Design the hollow mast of a small coaxial drone: it turns the lower rotor at up to 2,500 rpm with 0.34 N m, carries its 10 N of lift, and guides the upper rotor's 3 mm shaft inside it on bushes 4.5 mm outside and 3 mm long, whose places are yours to choose. From the mast's foot, a plastic gear with a 6.12 mm bore grips the first 6.2 mm; bearings of 6 mm bore sit at 6.2 to 10.2 and 44.2 to 48.2 mm; a swashplate ball and its collar, also 6 mm in the bore, reach from 61.2 to 74.2 mm. The lower hub's carrier, centred at 100.7 mm, is 5.5 mm high with a 5.5 mm bore, 0.3 mm chamfers and two 2 mm pins pointing inward, and the upper hub begins at 200.9 mm. A gust on that upper hub adds 0.81 N m of bending. The mast is in plain sight outdoors, and 20,000 are made a year.

I start from drawn stainless 304 tube with a 3.6 mm bore. Ground to 6 mm outside, it fits the bearings, keeps 0.3 mm clear of the inner shaft and can be polished.

The upper rotor's moment has to enter the tube near the top. The top 28 mm is therefore reamed to 4.5 mm, with a bush at each end. At 25 mm between centres, 0.81 N m becomes 32 N on each bush. A third bush sits in the foot.

Above 98 mm the outside steps down to 5.48 mm. The carrier slides on from the top, and its chamfer seats on the cone of the step. A 2 mm hole through both walls at 100.7 mm takes its pins. This is the weakest section, at about 0.81 N m / 6.4 mm³ = 127 MPa.

The gear gets a knurl 6.2 mm across and 5.2 mm long, which bites into its bore and passes on torque and lift. All is turned, then ground in two steps; the tube ends 1 mm below the upper hub.

The model, in CadQuery:

```python
"""Outer shaft."""

import math
import cadquery as cq

SLIP = 0.02  # play of a ground shaft in a reamed bore, on diameter
LEAD_IN = 0.3
LOWER_Z = 240
TUBE_D, TUBE_BORE, TUBE_TOP = 6, 3.6, 339.2
NECK_D, NECK_EDGE = 5.5, 0.2  # above the step that seats the hub carrier
KNURL_D = 6.2
BUSH_D, BUSH_L = 4.5, 3
TOP_SEAT_L, TOP_SEAT_DRILL, TOP_SEAT_RUN_OUT = 28, 4.3, 1  # a bush at each end of this seat keeps the shaft from bowing against the tube
CARRIER_H = 5.5
PIVOT_D = 2
DECK_BEARING_Z = 145.5
TUBE_FOOT = 139.3


def turned(points):
    """Revolves a half section of (radius, z) about the z axis."""
    return cq.Workplane("XZ").polyline(points).close().revolve(360, (0, 0), (0, 1))


TUBE_L = TUBE_TOP - TUBE_FOOT
KNURL_L = DECK_BEARING_Z - TUBE_FOOT - 1
STEP_Z = LOWER_Z - CARRIER_H / 2 + LEAD_IN - (TUBE_D - NECK_D) / 2 - TUBE_FOOT  # the carrier's chamfer seats on this cone
NECK_Z = STEP_Z + (TUBE_D - NECK_D + SLIP) / 2

r, neck, floor = TUBE_D / 2, (NECK_D - SLIP) / 2, TUBE_L - TOP_SEAT_L
drill_end = floor - TOP_SEAT_RUN_OUT
point_end = drill_end - (TOP_SEAT_DRILL - TUBE_BORE) / 2 / math.tan(math.radians(59))

tube = turned([
    (BUSH_D / 2, 0),
    (KNURL_D / 2 - LEAD_IN, 0),
    (KNURL_D / 2, LEAD_IN),
    (KNURL_D / 2, KNURL_L),
    (r, KNURL_L),
    (r, STEP_Z),
    (neck, NECK_Z),
    (neck, TUBE_L - NECK_EDGE),
    (neck - NECK_EDGE, TUBE_L),
    (BUSH_D / 2, TUBE_L),
    (BUSH_D / 2, floor),
    (TOP_SEAT_DRILL / 2, floor),
    (TOP_SEAT_DRILL / 2, drill_end),  # the drill runs on past the reamer
    (TUBE_BORE / 2, point_end),  # and leaves the cone of its point
    (TUBE_BORE / 2, BUSH_L),
    (BUSH_D / 2, BUSH_L),
])
pivot_hole = (
    cq.Workplane("YZ", origin=(0, 0, LOWER_Z - TUBE_FOOT))
    .circle(PIVOT_D / 2)
    .extrude(TUBE_D, both=True)
)

result = tube.cut(pivot_hole)
```
